- Leads air from a heated vacuum drying chamber to the rubber hose of its hand valve.
- Datum: centre of the port, on the inner face of the chamber's back. The back is stainless 304, 4 mm thick, with a hole of 10.2 mm.
- The hose has a bore of 9 mm and is natural rubber, so it must stay cool. It meets the pipe 185 mm to the left at the same height, 24.5 mm in front of the datum, pushed on from the front. It laps 18 mm and takes a clamp.
- On its way left the pipe lies in an insulation layer 29 to 54 mm behind the datum. It passes a guide slot 12 mm wide, 145 mm to the left and centred 41.5 mm behind.
- Clear bore: 7 mm or more.
- Chamber up to 150 °C at its probe, its wall up to 210 °C under the heaters; water vapour, traces of ethanol; 0.101 MPa from outside.
- 1,200 a year.

The pipe has to leave a hot back wall, cross to the left and come forward to a cool hose. It is stainless 304 tube, 10 mm outside with a 1 mm wall: it welds to the chamber and does not rust in vapour. The 8 mm bore stays above the 7 mm asked for. Air pressure stresses the wall by only 0.101 x 5 / 1 = 0.5 MPa.

Two square bends in one plane make the whole route: 41.5 mm back, 185 mm across, 66 mm forward. Both have a 20 mm radius on the centre line, so one former bends them.

The start lies flush with the back's inner face. Welded there, the joint leaves no crevice open to the vacuum.

The long thin wall also protects the rubber. Even from a wall at 210 °C it conducts only about 16 W/mK x 28 mm² x 190 K / 275 mm = 0.3 W. The last 46 mm are straight and plain, enough for hose and clamp; the 9 mm hose stretches over the 10 mm tube.

CAD program (CadQuery, mm):

```python
"""Pump pipe."""

import cadquery as cq

VALVE_AT = (-205, 133)
CHAMBER_D = 300
CHAMBER_END = CHAMBER_D + 4.5
PUMP_PORT = (-20, 345)
PUMP_PIPE_D = 10
PIPE_WALL = 1
PIPE_R = 20
PIPE_Y = 346
PIPE_END_Y = 280


def pipe_run(across):
    """Out of the back wall, across to the left, and forward to its hose."""
    back = PIPE_Y - CHAMBER_END
    return (
        cq.Workplane("XY")
        .moveTo(0, 0)
        .lineTo(0, back - PIPE_R)
        .tangentArcPoint((-PIPE_R, back), relative=False)
        .lineTo(across + PIPE_R, back)
        .tangentArcPoint((across, back - PIPE_R), relative=False)
        .lineTo(across, PIPE_END_Y - CHAMBER_END)
    )


run = pipe_run(VALVE_AT[0] - PUMP_PORT[0])
d = PUMP_PIPE_D
bore = PUMP_PIPE_D - 2 * PIPE_WALL

result = cq.Workplane("XZ").circle(d / 2).circle(bore / 2).sweep(run)
```
